The right arm of a coin-eating toy is pushed up by a crank. This part is what the crank pushes on. It goes on the arm's inner face, on 50,000 toys a year. The datum is the arm's shaft, 2 mm across; forward is toward the coin tray.
- Crank axis: 27.75 ahead, 4 below. Hub radius 4.5; nose reach 14.5 with a tip radius of 4. It turns from down to rearward to up.
- Crank's lifting layer: from 2.95 to 5.45 inward of the arm.
- Arm: 12 wide, 6° below level at rest and up to 4° lower with play. It has 2.4 holes at 5 and 15 ahead for 2.3 × 7 tapping screws from outside, and one 5 behind that a wire passes, which must stay open.
- At the top the arm should stand at least 35° above level.
- Lifting moment: 17 N mm.
- Children fit it, so a wrong way up should not exist.

One 2.5 mm sheet would miss the crank's layer, which starts 2.95 mm in; two reach 5 mm. So I use the same laser-cut plywood plate twice.

The plate reaches 22.5 mm ahead. The two axes are 28.0 mm apart, so it clears the crank's hub by 28.0 − 4.5 − 22.5 = 1 mm. That long reach lets the nose come up under the heel even when the arm hangs low. At the top the arm stands about 36° above level.

It is 10 mm wide, and both front corners have a 4 mm radius. The lower one is the heel that the nose rolls and slides under. The upper one makes the plate symmetrical, so it fits either way up. On its way the nose slides in to 15 mm from the shaft, where the push is greatest, and still only 17 / 15 = 1.1 N.

The rear is round and ends 3.7 mm behind the shaft, just short of the wire's hole, whose edge is at 5 − 1.2 = 3.8 mm. The shaft hole is 2.2 mm, and the screws cut into 1.8 mm holes.

CAD program (FreeCAD, mm):

```python
"""Follower plate. The arm's shaft is the origin, and forward is toward -x."""

import math

import FreeCAD as App
import Part
from FreeCAD import Vector

T = 2.5  # basswood plywood, as sold for model kits
PILOT = 1.8  # holes that a screw cuts into
PIVOT_HOLE = 2.2
ARM_SCREW = 5
ARM_PIN = 15
HUB_TAIL = 3.7  # behind the shaft
FOLLOWER_NOSE = 22.5  # the crank gets under its heel also when the arms hang low on the play of their pins
FOLLOWER_W = 10
FOLLOWER_R = 4  # both corners, so that it fits either way up; the lower one is the heel that the crank lifts


def holes(places, d):
    return [Part.makeCylinder(d / 2, T, Vector(x, y, 0)) for x, y in places]


hub = HUB_TAIL - FOLLOWER_W / 2
side = FOLLOWER_W / 2
corner_x = -FOLLOWER_NOSE + FOLLOWER_R
corner_y = side - FOLLOWER_R
mid = FOLLOWER_R * math.sqrt(0.5)

outline = Part.Wire([
    Part.LineSegment(Vector(corner_x, -side, 0), Vector(hub, -side, 0)).toShape(),
    Part.Arc(Vector(hub, -side, 0), Vector(HUB_TAIL, 0, 0), Vector(hub, side, 0)).toShape(),
    Part.LineSegment(Vector(hub, side, 0), Vector(corner_x, side, 0)).toShape(),
    Part.Arc(
        Vector(corner_x, side, 0),
        Vector(corner_x - mid, corner_y + mid, 0),
        Vector(-FOLLOWER_NOSE, corner_y, 0),
    ).toShape(),
    Part.LineSegment(Vector(-FOLLOWER_NOSE, corner_y, 0), Vector(-FOLLOWER_NOSE, -corner_y, 0)).toShape(),
    Part.Arc(
        Vector(-FOLLOWER_NOSE, -corner_y, 0),
        Vector(corner_x - mid, -corner_y - mid, 0),
        Vector(corner_x, -side, 0),
    ).toShape(),
])
plate = Part.Face(outline).extrude(Vector(0, 0, T))
plate = plate.cut(holes([(0, 0)], PIVOT_HOLE))
plate = plate.cut(holes([(-ARM_SCREW, 0), (-ARM_PIN, 0)], PILOT))

result = plate
Part.show(result)
```
